The flywheel of our small Stirling engine turns on a fixed axle held in a clear plastic post. Please design that axle.

Datum: the spacer's seat in the post, forward positive.

- Spacer: 0 to 4.5 mm, with a 3.2 mm bore.
- Two ball bearings: 4.5 to 10.5 mm, 3 mm bore. Their inner rings are 4.3 mm outside, and the shields round them begin at 4.4 mm. The axle must hold the inner rings back against the spacer.
- The hub's 6 mm bore ends at 12 mm. Stay inside it.
- Post: a 3.02 mm hole from 0 back to -11 mm, where the axle is bonded. A soft 3 mm cap covers the tail behind the post, and there is 15 mm of room.

A finger may push the crank with 20 N, 22.1 mm in front of the datum. Damp room air. Volume: 20,000 a year.

The push bends the axle most at its seat in the post: 20 x 22.1 = 442 Nmm. On a 2.99 mm shank that gives 168 MPa, below the 205 MPa yield of even soft 304 stainless, which also stands damp air.

The shank has one diameter throughout, 0.01 mm under the bearings' bore and 0.03 mm under the post's hole. It slides through everything from the front and leaves a film's room for adhesive. A 0.4 mm chamfer at the tail leads it in.

The head is 4.2 mm across, so it bears on the inner ring and misses the shield. It is 1 mm thick and ends 0.5 mm inside the hub. The shank is 28.5 mm long: 10.5 mm for spacer and bearings, 11 mm in the post, and 7 mm behind it, which takes the cap.

With so small a head, one blow on stainless wire forms it with no chips. Centreless grinding then brings the shank to size.

The part in CadQuery (millimetres):

```python
"""Axle. The tail's end lies on z = 0."""

import cadquery as cq

EDGE_R = 0.4
BEARING_BORE = 3
AXLE_D, AXLE_L, AXLE_TIP = BEARING_BORE - 0.01, 28.5, 0.4
HEAD_D, HEAD_T = 4.2, 1

result = (
    cq.Workplane("XY")
    .circle(AXLE_D / 2)
    .extrude(AXLE_L)
    .faces("<Z")
    .edges()
    .chamfer(AXLE_TIP)
    .union(cq.Workplane("XY", origin=(0, 0, AXLE_L)).circle(HEAD_D / 2).extrude(HEAD_T))
    .faces(">Z")
    .edges()
    .fillet(EDGE_R)
)
```
